The root of a drill rig's boom is a welded box that narrows toward its pivot. Its underside is still open, and the boom's twist of up to 4.5 kN·m needs a closed section.

- Two side plates stand 100 mm apart.
- The gap to close runs from the end wall of the boom's tube down to a pivot boss 64 mm across. From the wall's face to the boss's axis is 259 mm, sloping at 23.4°.
- A 28 mm water hose and two 10 mm cables enter from below, centred 149 mm down the slope. They pass a rubber grommet made for a way of 90 by 56 mm, corners R25, in 8 mm plate.
- The box is about 110 by 155 mm there, measured to the middle of its walls.
- 12 a year.

To carry twist the section has to be closed, so this plate fills the gap completely: 100 mm wide, and 227 mm long, which is the distance to the boss less its radius. The grommet asks for 8 mm plate, and that proves enough.

The hose way is the weak place, with 22 mm left on each side. The twist gives a shear flow of 4.5e6 / (2 × 110 × 155) = 132 N/mm. Across 100 mm, that puts about 37 MPa of average shear in the two strips. Bending loads them harder, since each carries 6.6 kN past the way. Taken alone, a strip is worst 30 mm from the way's middle, where the corner has widened it to 24 mm: 6600 × 30 / (8 × 24² / 6) = 258 MPa, against a yield of 355 MPa. The R25 corners keep the strips from starting at a sharp notch, and the side plates welded along them stiffen them further.

It is laser-cut from S355 with the way in it and needs no bend or thread. The slope comes from the way it is welded in.

The part in build123d (millimetres):

```python
"""Heel floor."""

from math import atan2, cos, degrees, dist, radians
from build123d import *

WALL = 8
BOOM = 120
PIVOT_X = 356
PIVOT_Z = 586
HEEL_X = 118
HEEL_T = 10
BOSS_R = 32
HEEL_FLOOR_Z = 689
HEEL_WAY_X = 255
AXLE_WAY = (90, 56, 25)


def outline(points, plane=Plane.XY):
    """A closed outline through (x, y) or (x, y, corner radius)."""
    turning = sum(a[0] * b[1] - b[0] * a[1] for a, b in zip(points, [*points[1:], points[0]]))
    points = points if turning > 0 else points[::-1]
    with BuildSketch(plane) as sketch:
        Polygon(*[p[:2] for p in points], align=None)
        for x, y, radius in (p for p in points if len(p) > 2 and p[2]):
            fillet(sketch.vertices().sort_by_distance((x, y, 0))[0], radius)
    return sketch.sketch


def window(sketch, depth):
    extrude(sketch, depth, both=True, mode=Mode.SUBTRACT)


def box_outline(x0, x1, y0, y1, radius=0, plane=Plane.XY):
    return outline([(x0, y0, radius), (x1, y0, radius), (x1, y1, radius), (x0, y1, radius)], plane)


def way_outline(length, width, radius, grow=0):
    return box_outline(-length / 2 - grow, length / 2 + grow, -width / 2 - grow, width / 2 + grow, radius + grow)


HEEL_SLOPE = degrees(atan2(HEEL_FLOOR_Z - PIVOT_Z, PIVOT_X - HEEL_X))
HEEL_WAY_AT = (HEEL_WAY_X - HEEL_X) / cos(radians(HEEL_SLOPE))

# Closes the heel from the diaphragm to the boss
with BuildPart() as part:
    extrude(box_outline(0, dist((HEEL_X, HEEL_FLOOR_Z), (PIVOT_X, PIVOT_Z)) - BOSS_R, HEEL_T - BOOM / 2, BOOM / 2 - HEEL_T), WALL)
    window(Pos(HEEL_WAY_AT, 0) * way_outline(*AXLE_WAY), WALL)

result = part.part
```
